Design the upright shaft that carries and turns a show robot's head. Heights are from the top of the cabinet's shelf.

- It turns in two plastic bushes, bore 45.5 mm, at −13 to +5 mm and +302 to +320 mm.
- A drive pulley grips it with a dog-point screw at +15 mm. The head's flange does the same at +650.3 mm, 70° further round (anticlockwise from above). The dogs are 3.5 mm across and must fix height and heading.
- The flange has a stop for the shaft's end at +660.3 mm.
- A collar grips it from −25.3 to −13.3 mm.
- Two 4 mm leads pass up to the head.
- Head about 4 kg; a visitor may push it with 100 N, 400 mm above the upper bush.
- Visible between cabinet and head. One a year.

The leads call for a hollow shaft, and a stock size saves turning the whole length. Drawn 6061-T6 tube, 45 × 3 mm, runs straight in the 45.5 mm bushes, which leaves room for the tube's tolerance.

The visitor's push gives 100 N × 400 mm = 40 N m at the upper bush. With a section modulus of 3,900 mm³ that is about 10 MPa, so strength is no issue. The diameter suits the bushes and leaves a 39 mm bore for the leads.

It is 688.6 mm long: up to the flange's stop, and 3 mm past the lower collar. Both ends are chamfered 0.8 mm so that it enters the bushes cleanly.

Two 3.6 mm holes, each through one wall and drilled in a jig, take the dogs. They set height and heading each time the head goes on.

The model, in CadQuery:

```python
"""Neck. Its lower end is on z = 0, which is 28.3 mm below the shelf's top; SHELF_TOP, HEAD_Z, PULLEY_Z, NECK_COLLAR_Z and NECK_Z are heights above the floor."""

from math import cos, radians, sin
import cadquery as cq

SHELF_TOP = 700
NECK_D = 45
NECK_WALL = 3
HEAD_Z = 1321
BUSH_L = 13
BUSH_FLANGE_T = 7
BUSH_RECESS = 2
NECK_COLLAR_L = 12
PULLEY_Z = SHELF_TOP + BUSH_FLANGE_T - BUSH_RECESS
PULLEY_HUB = 20
NECK_COLLAR_Z = SHELF_TOP - BUSH_L - 0.3 - NECK_COLLAR_L
NECK_Z = NECK_COLLAR_Z - 3
SHELL = 2.3
FLOOR_T = 9
FLANGE_T = 8
FLANGE_SEAT = 28
NECK_SET_ANGLES, FLANGE_SET_ANGLES, FLANGE_SET_Z = (20, 110), (90, 180), (FLANGE_T + FLANGE_SEAT) / 2  # in pulley and flange the first is a dog point, which sets height and heading
FLOOR_TOP = SHELL + FLOOR_T
NECK_L = HEAD_Z + FLOOR_TOP + FLANGE_SEAT - NECK_Z
DOG = (3.5, 2.5)
DOG_HOLE = DOG[0] + 0.1


def polar(r, angle):
    return (r * cos(radians(angle)), r * sin(radians(angle)))


def make_tube(d, wall, length, lead=0):
    """Lead is a chamfer on the outside of both ends."""
    tube = cq.Workplane("XY").circle(d / 2).extrude(length)
    if lead:
        tube = tube.edges("%CIRCLE").chamfer(lead)
    return tube.cut(cq.Workplane("XY").circle(d / 2 - wall).extrude(length))


dogs = ((PULLEY_Z + PULLEY_HUB / 2, NECK_SET_ANGLES[0]), (HEAD_Z + FLOOR_TOP + FLANGE_SET_Z, FLANGE_SET_ANGLES[0]))
neck = make_tube(NECK_D, NECK_WALL, NECK_L, 0.8)
for z, a in dogs:
    plane = cq.Plane(origin=(*polar(NECK_D / 2, a), z - NECK_Z), xDir=(0, 0, 1), normal=(*polar(1, a), 0))
    neck = neck.cut(cq.Workplane(plane).circle(DOG_HOLE / 2).extrude(-2 * NECK_WALL))

result = neck
```
